- Holds a chiller's 3 kg heat-pump core and two fans, guides air through them, and parts the wet bay (rear) from the electronics (front).
- Datum: core centre; x with the air, y forward, z up.
- Core: 122 across y, slides in along x. M3 taps in both ends at x ±30, z ±17. Fins end at x 44. Hose barbs (rear) and sensors (front) at x ±22.5, z -1; more sensors in front at x ±14, z ±17. Module leads come out front and rear at x ±6.5 and ±38.5, z ±10.
- Fans: 120 frames, M4, centres z ±61, inlet faces x 61.5.
- Air inlet: the housing's collar, 125 (y) x 246 (z) inside, starts at x -51 and runs outward.
- Baffles: M3 at x ±24, z ±127.5, front and rear. A tank shelf shares the upper rear pair.
- Base: top z -155.5; M3 from below, x -38/2/42, y ±70.
- Board (front): M3, x -43/46, z 35/127. Port panel (rear): x -43, z -121/-27.
- Cables: x -22/28, z -142, front and rear.
- Fans also draw 6 l/s from the electronics.
- Carrying: 120 N from the core. 3,000 yearly.

One folded sheet can hold the core, carry the fans and divide the bays. I use 1.5 mm 5052 aluminium, laser cut and bent into a U. The web carries the fans and the two legs are the bay walls. Feet turned outward take the base's screws from below.

The legs stand 122.6 mm apart, so the core slides in with 0.3 mm of play a side, and its screws then spring the legs shut. Eight screws share 120 N, 15 N each.

Both legs have a window 25 mm high at the cold plate. The rear one runs out to the duct's mouth, because the barbs must slide in with the core. The front leg is also open round the sinks' sensors.

The web puts the fans 17.5 mm behind the fins, so they draw more evenly across them. In that space the front leg has two slots of 10 x 76 mm. They pass 6 l/s at 4 m/s from the electronics, and this air doesn't warm the fins.

Holes of 4.2 and 5.4 mm take clinched nuts and standoffs.

CAD program (CadQuery, mm):

```python
"""Duct. A U round the sinks: its web carries the fans, its front leg the board.

The origin is the chiller's, not the brief's datum: the core's centre is at CORE.
"""

import cadquery as cq

SIDES = (-1, 1)
BASE_Z = 4
CORE = cq.Vector(-20, 148, 161)
PLATE_T = 15
SEAT_DEEP = 0.5
MODULE_T = 4
SINK_L = 122
SINK_T = 12
FIN_L = 88
SINK_Z = PLATE_T / 2 - SEAT_DEEP + MODULE_T
SINK_SCREW_X = 30
PROBE_X = 14
FAN_HOLES = 105
FAN_BORE = 116
FAN_ZS = [CORE.z + s * 61 for s in SIDES]
SHEET, CLINCH_D, WIDE_CLINCH_D, CLEAR_D = 1.5, 4.2, 5.4, 3.6
DECK = BASE_Z + SHEET
DUCT_PLAY = 0.3  # each side of the core as it slides in; the screws spring the legs shut
DUCT_MOUTH, DUCT_WEB, DUCT_TOP, DUCT_HALF = -70.5, 40, 298, SINK_L / 2 + DUCT_PLAY + SHEET
DUCT_FEET = [(x, CORE.y + s * 70) for x in (-58, -18, 22) for s in SIDES]
BAY_SLOT_ZS = (96, 240)
BAFFLE_Z, BAFFLE_SCREW, BAFFLE_SCREW_X = 118.5, 9, 24
GROMMET_XS = (-42, 8)
GROMMET_Z, GROMMET_D = 19, 15
PANEL_SCREWS = [(-63, 40), (-63, 134)]
BOARD_X, BOARD_Z = -9, 242
BOARD_HOLES = [(u, v) for u in (-35, 54) for v in (-46, 46)]


def block(x0, x1, y0, y1, z0, z1):
    return cq.Workplane(origin=(x0, y0, z0)).box(x1 - x0, y1 - y0, z1 - z0, centered=False)


def across(points, d, y0=-70, y1=70):
    """Holes along Y at (x, z) points, from y0 to y1 off the core's middle."""
    return cq.Workplane("XZ", origin=(0, CORE.y + y1, 0)).pushPoints(points).circle(d / 2).extrude(y1 - y0)


BAFFLE_SCREWS = [(CORE.x + u * BAFFLE_SCREW_X, CORE.z + t * (BAFFLE_Z + BAFFLE_SCREW)) for t in SIDES for u in SIDES]
SINK_SCREWS = [(CORE.x + u * SINK_SCREW_X, CORE.z + t * (SINK_Z + SINK_T / 2)) for t in SIDES for u in SIDES]
BOARD_SCREWS = [(BOARD_X - u, BOARD_Z + v) for u, v in BOARD_HOLES]

# the U, with an inside bend radius of one thickness
inside = DUCT_HALF - SHEET
outer = block(DUCT_MOUTH, DUCT_WEB + SHEET, CORE.y - DUCT_HALF, CORE.y + DUCT_HALF, 34, DUCT_TOP)
inner = block(DUCT_MOUTH, DUCT_WEB, CORE.y - inside, CORE.y + inside, 34, DUCT_TOP)
duct = outer.edges("|Z and >X").fillet(2 * SHEET).cut(inner.edges("|Z and >X").fillet(SHEET))

# the feet, bent outwards from the legs
feet = (
    cq.Workplane("YZ", origin=(DUCT_MOUTH, CORE.y, 0))
    .moveTo(inside, 36)
    .lineTo(inside, DECK + 2 * SHEET)
    .tangentArcPoint((2 * SHEET, -2 * SHEET))
    .lineTo(76, DECK)
    .lineTo(76, DECK + SHEET)
    .lineTo(DUCT_HALF + SHEET, DECK + SHEET)
    .tangentArcPoint((-SHEET, SHEET))
    .lineTo(DUCT_HALF, 36)
    .close()
    .extrude(30 - DUCT_MOUTH)
    .mirror("XZ", (0, CORE.y, 0), union=True)
)
duct = duct.union(feet)

# fan bores and their screws
fan_plane = cq.Workplane("YZ", origin=(DUCT_WEB, CORE.y, 0))
fan_screws = [(u * FAN_HOLES / 2, z + v * FAN_HOLES / 2) for z in FAN_ZS for u in SIDES for v in SIDES]
duct = duct.cut(fan_plane.pushPoints([(0, z) for z in FAN_ZS]).circle(FAN_BORE / 2).extrude(SHEET))
duct = duct.cut(fan_plane.pushPoints(fan_screws).circle(WIDE_CLINCH_D / 2).extrude(SHEET))

# window for barbs, leads and sensors
duct = duct.cut(cq.Workplane().box(86, 140, 25).edges("|Y").fillet(2).translate(CORE))
duct = duct.cut(block(-60, -30, -70, 0, -12.5, 12.5).translate(CORE))  # the barbs slide in from the mouth

# for the sensors on the sinks
duct = duct.cut(
    cq.Workplane().box(2 * PROBE_X + 16, 70, 50).edges("|Y").fillet(7).translate((CORE.x, CORE.y + 35, CORE.z))
)
# the fans draw about 6 l/s through the electronics bay
for z in BAY_SLOT_ZS:
    slot = cq.Workplane().box(10, 70, 76).edges("|Y").fillet(3)
    duct = duct.cut(slot.translate((CORE.x + FIN_L / 2 + 5, CORE.y + 35, z)))

duct = duct.cut(across(BAFFLE_SCREWS, CLEAR_D)).cut(across(SINK_SCREWS, 4))
duct = duct.cut(cq.Workplane(origin=(0, 0, DECK - SHEET)).pushPoints(DUCT_FEET).circle(CLINCH_D / 2).extrude(3 * SHEET))
duct = duct.cut(across([(x, GROMMET_Z) for x in GROMMET_XS], GROMMET_D))
duct = duct.cut(across(BOARD_SCREWS, CLINCH_D, y0=0))
duct = duct.cut(across(PANEL_SCREWS, WIDE_CLINCH_D, y1=0))

result = duct
```
